A control cabinet for a stone-carving machine, 400 mm deep and standing in a dusty, wet shop, needs its left side wall. Measured from the front and the floor, the folded front sheet rises from 100 to 930 mm and then leans back 14 degrees to the top at 1285 mm, where it folds back to form the roof, the back sheet also folds forward to form the floor, and both have 3.5 mm outer bend radii. The wall carries a fan with a 172 mm throat and M4 screws 152 mm square, centred 190 mm back and 250 mm up, and a main switch with a 9 mm shaft and M4 screws 48 mm square, at 120 and 590 mm; it shares about 9 kg of computer and monitor on the shelves, and 200 are needed a year.

Front and back sheets already bring the bends that stiffen this cabinet, so the side can stay flat. It is one piece of 1.5 mm DC01, laser-cut and welded to their edges and to the shelves, then painted with them against the wet. Flanges would only double the metal at the seams.

The outline follows its neighbours: upright to 930 mm, then back by 355 x tan 14° = 88.5 mm to the top. The lower rear and upper front corners have the 3.5 mm radius of the folds they meet, so the weld has no gap to fill.

The fan's hole is its full 172 mm throat, with four 4.5 mm screw holes. The switch needs only a 13 mm hole, 2 mm clear round its shaft, and four more of 4.5 mm. At the brief's 590 mm, though, its handle would sit 10 mm below the 0.6 m that IEC 60204-1 sets as the least height for a main switch. All five holes are therefore centred 10 mm higher, on 600 mm; the switch's 60 mm body then reaches up to 630 mm and still clears the shelf's flange above it, at 631 mm, by 1 mm. Everything is cut in one laser program, and the outline's edges are broken by 0.3 mm.

CAD program (CadQuery, mm):

```python
"""Cabinet left side."""

import math
import cadquery as cq


def both(size, middle=0):
    return (middle - size, middle + size)


CLEAR = {3: 3.4, 4: 4.5, 5: 5.5, 6: 6.6, 8: 9, 10: 11}  # ISO 273, medium
SHEET = 1.5
BEND_R = 2
EDGE_BREAK = 0.3
CAB_LOW = 100
CAB_KNEE = 930
CAB_TOP = 1285
CAB_LEAN = 14
CAB_D = 400
CAB_BROW = (CAB_TOP - CAB_KNEE) * math.tan(math.radians(CAB_LEAN))
INLET_FAN = dict(side=180, thick=55, bore=172, bolts=152, at=(190, 250))  # it blows in more than the outlet fan draws out, which keeps the cabinet above the shop's pressure
ISOLATOR_AT, ISOLATOR_BOLTS, ISOLATOR_SHAFT = (120, 600), [(u, v) for u in both(24) for v in both(24)], 9  # 600 is the handle's least height by IEC 60204-1


def cabinet_side():
    bend = BEND_R + SHEET
    corners = [(0, CAB_LOW), (CAB_D, CAB_LOW), (CAB_D, CAB_TOP), (CAB_BROW, CAB_TOP), (0, CAB_KNEE)]
    low_back = cq.selectors.NearestToPointSelector((SHEET / 2, CAB_D, CAB_LOW))
    brow = cq.selectors.NearestToPointSelector((SHEET / 2, CAB_BROW, CAB_TOP))
    return cq.Workplane("YZ").polyline(corners).close().extrude(SHEET).edges(low_back + brow).fillet(bend)


def fan_screws(fan, middle=(0, 0)):
    return [(u, v) for u in both(fan["bolts"] / 2, middle[0]) for v in both(fan["bolts"] / 2, middle[1])]


edge = EDGE_BREAK

result = (
    cabinet_side()
    .faces("<X or >X").edges().chamfer(edge)
    .pushPoints([INLET_FAN["at"]]).circle(INLET_FAN["bore"] / 2).cutBlind(SHEET)
    .pushPoints(fan_screws(INLET_FAN, INLET_FAN["at"])).circle(CLEAR[4] / 2).cutBlind(SHEET)
    .pushPoints([ISOLATOR_AT]).circle((ISOLATOR_SHAFT + 4) / 2).cutBlind(SHEET)
    .pushPoints([(ISOLATOR_AT[0] + u, ISOLATOR_AT[1] + v) for u, v in ISOLATOR_BOLTS]).circle(CLEAR[4] / 2).cutBlind(SHEET)
)
```
